In the wheel gearbox of a robot vacuum, one gear piece links the motor's pinion to the next gear. Please design it; two per robot make 400,000 a year.

It spins on a fixed 2 mm steel pin. Heights are from the outside of the case's floor. The pin's boss is 5 mm across and ends at 4.2 mm; the cover is at 12.4 mm.

The motor pinion is acetal, with 12 teeth of module 0.5 and profile shift +0.3, 13.5 mm away, at heights 2.4 to 8.4 mm. The driven gear is acetal too: 46 teeth, module 0.6, shift -0.3, 17.4 mm away, heights 8.2 to 11.5 mm. Below it, on the same axis, is a pinion 10.1 mm across its tips. All teeth have 20° pressure angle.

Expect 1,400 rpm, 45 mN m at peak, and grease for life.

The two centre distances settle the teeth: 42 of module 0.5 for the motor pinion and 12 of module 0.6 for the driven gear. PA6 runs well against acetal, better than acetal on itself, and a three-plate mould makes both sets of teeth in one piece.

The 12-tooth end has a shift of +0.3, just enough to avoid undercut roots. The 42-tooth end has -0.3, so both pairs keep their standard distances.

The large gear lies from 3 to 6.5 mm, 1.7 mm below the driven gear. The small one runs on to 11.9 mm and covers that gear's whole width. At 45 mN m its teeth carry 45 / 3.6 = 12.5 N, about 21 MPa over 3.3 mm of width.

Underneath, a 5.6 mm hollow fits over the pin's boss, so the large gear can sit low while the 2.15 mm bore keeps 7.5 mm of length.

The model, in CadQuery:

```python
"""First gear. It is hollow underneath, over the boss of its pin."""

from math import acos, cos, pi, radians, sin, tan
import cadquery as cq

LEAD_IN = 0.3
PINION, SHIFT, BACKLASH = 12, 0.3, 0.1
WHEEL_STAGES = [(0.5, 42), (0.6, 46), (0.7, 50)]  # module, teeth of the larger gear
CASE_DEPTH = 12.4
GEAR_BORE = 2.15
Z_PIN_BOSS = 4.2


def bore(d, mouth, floor):
    """A hole along z, with a lead-in at its mouth."""
    return (
        cq.Workplane("XZ")
        .polyline([
            (0, mouth),
            (d / 2 + LEAD_IN, mouth),
            (d / 2, mouth + LEAD_IN),
            (d / 2, floor),
            (0, floor),
        ])
        .close()
        .revolve(360, (0, 0, 0), (0, 1, 0))
    )


def teeth(start, end, module, count, shift, turn=0):
    """Involute spur teeth, 20 degrees; a tooth lies on +x unless they are turned by a part of the pitch."""
    pressure, pitch = radians(20), module * count / 2
    base, tip, root = pitch * cos(pressure), pitch + module * (0.9 + shift), pitch - module * (1.2 - shift)
    half = (pi / 2 + 2 * shift * tan(pressure) - BACKLASH) / count + tan(pressure) - pressure

    def flank(k, r, way):
        roll = acos(min(base / r, 1))
        angle = 2 * pi * (k + turn) / count + way * (half - tan(roll) + roll)
        return r * cos(angle), r * sin(angle)

    middle = 0.6 * base + 0.4 * tip
    profile = cq.Workplane("XY", origin=(0, 0, start)).moveTo(*flank(-1, root, 1))
    for k in range(count):
        profile = (
            profile.lineTo(*flank(k, root, -1))
            .lineTo(*flank(k, base, -1))
            .threePointArc(flank(k, middle, -1), flank(k, tip, -1))
            .lineTo(*flank(k, tip, 1))
            .threePointArc(flank(k, middle, 1), flank(k, base, 1))
            .lineTo(*flank(k, root, 1))
        )
    return profile.close().extrude(end - start)


result = (
    teeth(3, 6.5, *WHEEL_STAGES[0], -SHIFT, 0.5)
    .union(teeth(6.5, 11.9, WHEEL_STAGES[1][0], PINION, SHIFT))
    .cut(bore(5.6, 3, Z_PIN_BOSS + 0.2))
    .cut(bore(GEAR_BORE, Z_PIN_BOSS + 0.2, CASE_DEPTH))
)
```
